In each pole of a 1600 A breaker, the moving arm is a pair of copper blades. This part joins them at the top and meets the eight fixed fingers.

- Datum: midway between the blades, on the line of their rear edges.
- The blades are 9.53 mm thick and 25 mm apart. Each passes 800 A to this part.
- Two contact facings, each 32.5 wide, 18 high and 3 mm thick, lie side by side on its back. Their contact plane is 15.7 mm behind the datum.
- The fingers stand at 8.2 mm pitch and press with 75 N each.
- A spring of 14 mm outside diameter pushes from the front, on the centre line. Its end is 2 mm behind the datum.
- A braid 20 mm wide is held underneath by an M6 screw, 6.3 mm behind the datum, which reaches in 11.4 mm.
- Room: 90 mm wide.
- 1,200 a year.

Eight fingers cover 65.6 mm, so the bridge is a copper bar 67 mm long and 25.4 mm high, which backs both facings fully.

Each blade's edge is let 3.2 mm into a slot and brazed there on three faces. This places the blades and gives a joint of 242 + 161 = 403 mm², or 800/403 = 2 A/mm². The slots are 0.05 mm wider than the blade on each side, for the solder. Behind them 12.7 mm of solid copper remains.

Brazing softens copper, but the load is small. The eight fingers press with 8 × 75 = 600 N, spread along the bar.

Between the slots, a pocket of 15.5 mm diameter and 5.2 mm depth seats the spring and keeps it from wandering. The M6 thread for the braid rises from below, just behind that pocket, with 1.3 mm of copper between.

The bar is sawn, then slotted, pocketed and tapped, and silvered once the arm is brazed.

CAD program (CadQuery, mm):

```python
"""Contact bridge."""

import cadquery as cq

PLATE_6 = 9.53
BRAZE_GAP = 0.05
SIDES = (-1, 1)
HINGE_LAND = (30, 25)
BLADE_X, BLADE_T = HINGE_LAND[1] / 2, PLATE_6
BRIDGE_U = 38
BRIDGE_HALF = 33.5
BRIDGE_T = 12.7
BRIDGE_H = 25.4
BLADE_LET_IN = 3.175
SHUNT_SCREW_U = 44.3
ARCING_SPRING_U, POCKET_D = (5, 40), 15.5

back = cq.Workplane("XZ", origin=(0, -BLADE_LET_IN, 0))

bridge = back.rect(2 * BRIDGE_HALF, BRIDGE_H).extrude(-BRIDGE_T - BLADE_LET_IN)

blade_slots = (
    back.pushPoints([(s * (BLADE_X + BLADE_T / 2), 0) for s in SIDES])
    .rect(BLADE_T + 2 * BRAZE_GAP, BRIDGE_H)
    .extrude(-BLADE_LET_IN)
)
spring_pocket = back.circle(POCKET_D / 2).extrude(BRIDGE_U - BLADE_LET_IN - ARCING_SPRING_U[1])
screw_hole = (
    cq.Workplane("XY", origin=(0, SHUNT_SCREW_U - BRIDGE_U, -BRIDGE_H / 2))
    .circle(6 / 2)
    .extrude(21)
)

result = bridge.cut(blade_slots).cut(spring_pocket).cut(screw_hole)
```
